Background: a plunger pump draws liquid through a hose into a valve. The valve's inlet seat is a sprung disc. If the delivery side blocks, the disc lifts at 10 bar and the liquid must run back into the hose. The part wanted closes the valve's intake end, backs up the spring and takes the hose.

Measured outwards from the valve body's shoulder (22 mm across):

- M18 × 1 male thread from 2 to 6.7 mm; step at 8.8 mm; 13 mm spigot to 9.8 mm, with a 13 × 1.5 O-ring round it.
- Disc: 10.4 mm across, from 10.3 to 12.8 mm; it moves 0.5 mm outwards and needs guiding.
- Spring: 9 mm outside, 9.2 mm long when it presses with the 38 N required.
- Hose: 5 mm bore, 8 mm outside, pushed on by hand.
- Flow 1.5 ml/s either way; salty liquid.
- Must open with a spanner; adjacent valves are 43.5 mm apart.
- 1,500 a year.

The spring's force depends on its length, so the depth of its seat matters most. The disc's back lies at 12.8 mm and the spring needs 9.2 mm, which puts the floor of the spring bore at 22 mm. The cap's rim stops on the valve's shoulder, so that depth is the same however hard the cap is tightened.

The bore is 11 mm. It guides the 10.4 mm disc and leaves a ring of π/4 × (11² − 10.4²) = 10 mm² for the returning liquid, twice the area of the 2.5 mm passage behind it.

The ledge round this bore, at 10 mm, squeezes the O-ring into 1.2 mm, or by 20%. The thread is tapped to 8.4 mm, past the end of the male thread.

The tail ends in a barb: 6.8 mm at its edge for the 5 mm hose, with a 4.8 mm tip to start it. Flats at 24 mm take the spanner. It is turned from 316 bar, with the flats milled.

The model, in FreeCAD:

```python
"""Inlet cap."""

import FreeCAD as App
import Part
from FreeCAD import Vector

BOTH = (-1, 1)
VALVE_SHOULDER = 7
CAP_D = 26
CAP_FLOOR = 10
OUTLET_L = 21
INLET_L = 36
CAP_FLATS = 24
CAP_FLATS_Z = 5
PASSAGE = 2.5
RELIEF_T = 2.5
RELIEF_BORE = 11
RELIEF_SPRING = (9, 1.1, 9.2)
LAND_Z = 17.3
RELIEF_FLOOR = LAND_Z - VALVE_SHOULDER + RELIEF_T + RELIEF_SPRING[2]
CAP_OUT = [(CAP_D / 2 - 1, 0), (CAP_D / 2, 1), (CAP_D / 2, 12.5), (CAP_D / 2 - 1.5, 14), (7, 14)]
CAP_IN = [(9, 0), (9, 8.4), (8.5, 8.4), (8.5, CAP_FLOOR)]  # M18 x 1
BARB = [(2.8, -12), (2.8, -4), (3.4, -4), (2.4, 0)]  # tail for 5 x 8 hose, from its tip
INLET_OUT = [*CAP_OUT, (7, INLET_L - 13.5), (5.5, INLET_L - 12), *((r, INLET_L + z) for r, z in BARB)]
INLET_IN = [*CAP_IN, (RELIEF_BORE / 2, CAP_FLOOR), (RELIEF_BORE / 2, RELIEF_FLOOR), (PASSAGE / 2, RELIEF_FLOOR), (PASSAGE / 2, INLET_L)]


def turned(outside, inside):
    """A body of revolution about z between two outlines."""
    points = [Vector(r, 0, z) for r, z in outside + inside[::-1]]
    profile = Part.Face(Part.makePolygon(points + points[:1]))
    return profile.revolve(Vector(0, 0, 0), Vector(0, 0, 1), 360)


result = turned(INLET_OUT, INLET_IN)
for s in BOTH:  # spanner flats
    corner = Vector(min(s * CAP_FLATS / 2, s * CAP_D), -CAP_D, CAP_FLATS_Z)
    result = result.cut(Part.makeBox(CAP_D - CAP_FLATS / 2, 2 * CAP_D, OUTLET_L - CAP_FLATS_Z, corner))

Part.show(result)
```
